A desk bell needs a plunger between its button and its striker, 5,000 a year. Heights are from the lower end of the guide it slides in, whose 3.2 mm bore is 20.5 mm long. At the top of its travel the plunger must stop against that lower end, and the button's hub must then sit with its end at 24 mm. The hub has an M3 x 0.5 hole, threaded 4.8 mm deep, with a flat floor at 5.6 mm.

Below, it pushes the striker's tail through 3.5 mm. The tail's flat lies 0.07 mm above a pivot that is 6.5 mm to the side and 4 mm down, and tilts 15° each way. The lower end goes in through an M6 thread, 4.9 mm clear. Slaps reach 50 N and leans 200 N, sometimes at the button's edge, 6.1 mm outside the hub's support. The travel must come out right without adjustment.

Length and strength are what matter here, so the plunger is turned from stainless steel 17-4PH, then aged for an hour at 480 °C. That hardens it and shortens it by less than 0.02 mm, and it needs no plating. From shoulder to tip it measures 29.6 mm: 24 to the hub's end plus 5.6 to the floor of its hole.

The tip is a plain point, 2.3 mm across and 2 mm long. It passes the last 0.8 mm of the hole, which has no thread, and seats on the floor. Screwing the button tight then sets the travel.

The head is 4.5 mm across, which passes the M6 thread yet catches on the 3.2 mm bore. Its end is a dome of 5 mm radius. As the tail tilts 15°, contact wanders 1.3 mm off centre, still inside the two flats, 3.5 mm apart, by which the head is held for assembly.

A 50 N slap on the button's edge (50 × 6.1 mm) bends the 2.4 mm thread root to 230 MPa, which steel stands. A 200 N lean there (200 × 6.1 mm) makes about 900 MPa. That would bend a rod of free-cutting steel, which turns more easily but, cold drawn, yields at 400 MPa or so, less than half of what the lean makes. The aged 17-4PH yields at about 1,170 MPa, so the rod springs back, with over a quarter in hand.

The part in FreeCAD (millimetres):

```python
"""Rod. z = 0 is the shoulder of the head, which stops against the guide."""

import FreeCAD as App
import Part
from FreeCAD import Vector

CROWN_Z = 43
BOSS_TOP = (6.8, 53.5)
COLLAR_H = 4
NECK_H = 6
STROKE = 3.5
ROD_D = 3  # in aged 17-4PH; a lean on the button's edge would bend free-cutting steel at the thread root
ROD_HEAD_D, ROD_HEAD_H, ROD_DOME_R, ROD_FLATS = 4.5, 2, 5, 3.5
POINT_D, POINT_L = 2.3, 2  # a dog point, which passes the tap's lead and seats on the floor of the button's hole
DRILL_DEPTH = 5.6
BUTTON_Z = BOSS_TOP[1] + COLLAR_H + NECK_H + STROKE
ROD_L = BUTTON_Z + DRILL_DEPTH - CROWN_Z

# Domed head, with two flats to hold it by
dome = Part.makeSphere(ROD_DOME_R, Vector(0, 0, ROD_DOME_R - ROD_HEAD_H))
blank = Part.makeCylinder(ROD_HEAD_D / 2, 2 * ROD_HEAD_H, Vector(0, 0, -2 * ROD_HEAD_H))
flats = Part.makeBox(
    2 * ROD_HEAD_D, ROD_FLATS, 4 * ROD_HEAD_H, Vector(-ROD_HEAD_D, -ROD_FLATS / 2, -2 * ROD_HEAD_H)
)
head = dome.common(blank).common(flats)

# Shank and dog point
chamfer = (ROD_D - POINT_D) / 2
shank_l = ROD_L - POINT_L
shank = Part.makeCylinder(ROD_D / 2, shank_l - chamfer)
cone = Part.makeCone(ROD_D / 2, POINT_D / 2, chamfer, Vector(0, 0, shank_l - chamfer))
point = Part.makeCylinder(POINT_D / 2, POINT_L, Vector(0, 0, shank_l))

result = head.multiFuse([shank, cone, point]).removeSplitter()
Part.show(result)
```
